Please design the beam that ties the two sides of a small classroom robot together and carries a deck on top. Take the beam's centre as datum.

- Each end face, 48 mm out, carries two side beams. They are 8 mm thick overall, and their centrelines lie 8 mm above and 8 mm below the datum. A channel 4.4 mm wide and 5.5 mm deep runs along the side that meets the end face; their M4 x 16 screws pass through the 2.5 mm web behind it, with the heads 8 mm from the end face.
- The deck is 2 mm sheet. Its underside lies 12 mm above the datum, and two M4 x 8 screws come down through it, 24 mm to either side of the middle.
- The deck overhangs to one side. A hand pressing 50 N on its far edge, 68 mm from the beam's centreline, twists the beam with 3.4 N m.
- Pupils also bolt on parts from a construction set with M4 screws on an 8 mm grid.

Use is indoors and dry. We need 2,000 a year.

The beam has to resist twist and take screws from three directions. An 8 x 24 mm section in 6063-T6 reaches from the deck down to the underside of the lower side beams. It is extruded with a slot 3.4 mm wide along one face, sawn, faced to 96 mm, drilled, tapped and anodised.

Each end has two M4 threads 16 mm apart. Shared between both ends, the twist puts 3,400 / (2 x 16) = 106 N on each screw, which is little for M4. The threads are 9.5 mm deep for the 8 mm that enters.

Ten 4.2 mm holes run through the beam in two rows, 16 mm apart along it, for pupils' parts. This step keeps the threads clear. The end drillings stop 2.9 mm short of the outermost holes, and the deck's threads at 24 mm fall midway between the holes at 16 and 32 mm.

CAD program (FreeCAD, mm):

```python
"""Cross beam."""

import FreeCAD as App
import Part
from FreeCAD import Vector

GRID = 8
HOLE = 4.2  # clearance for M4
M4 = 4
M4_CORE = 3.3
BEAM = 8
CROSS_L, CROSS_H, CROSS_SLOT_W, CROSS_SLOT_DEPTH = 96, 24, 3.4, 5
END_THREAD, END_DRILL, TOP_THREAD, TOP_DRILL, DECK_SCREW_X = 9.5, 11, 7.2, 8.5, 24
PITCH = 2.54


def row(count, pitch=PITCH):
    """Places at even steps, about zero."""
    return [(k - (count - 1) / 2) * pitch for k in range(count)]


CROSS_SECTION = [(-BEAM / 2, -CROSS_H / 2), (BEAM / 2, -CROSS_H / 2), (BEAM / 2, CROSS_H / 2), (-BEAM / 2, CROSS_H / 2),
                 (-BEAM / 2, CROSS_SLOT_W / 2), (CROSS_SLOT_DEPTH - BEAM / 2, CROSS_SLOT_W / 2),
                 (CROSS_SLOT_DEPTH - BEAM / 2, -CROSS_SLOT_W / 2), (-BEAM / 2, -CROSS_SLOT_W / 2)]
CROSS_HOLES = [(x, z) for z in (-GRID, GRID) for x in row(5, 2 * GRID)]

points = [Vector(-CROSS_L / 2, y, z) for y, z in CROSS_SECTION]
beam = Part.Face(Part.makePolygon(points + points[:1])).extrude(Vector(CROSS_L, 0, 0))
for x, z in CROSS_HOLES:
    beam = beam.cut(Part.makeCylinder(HOLE / 2, 2 * BEAM, Vector(x, -BEAM, z), Vector(0, 1, 0)))
# M4 in both ends for the side beams, and in the top edge for a deck
for side in (-1, 1):
    for z in (-GRID, GRID):
        end = Vector(side * CROSS_L / 2, 0, z)
        beam = beam.cut(Part.makeCylinder(M4 / 2, END_THREAD, end, Vector(-side, 0, 0)))
        beam = beam.cut(Part.makeCylinder(M4_CORE / 2, END_DRILL, end, Vector(-side, 0, 0)))
for side in (-1, 1):
    top = Vector(side * DECK_SCREW_X, 0, CROSS_H / 2)
    beam = beam.cut(Part.makeCylinder(M4 / 2, TOP_THREAD, top, Vector(0, 0, -1)))
    beam = beam.cut(Part.makeCylinder(M4_CORE / 2, TOP_DRILL, top, Vector(0, 0, -1)))

result = beam
Part.show(result)
```
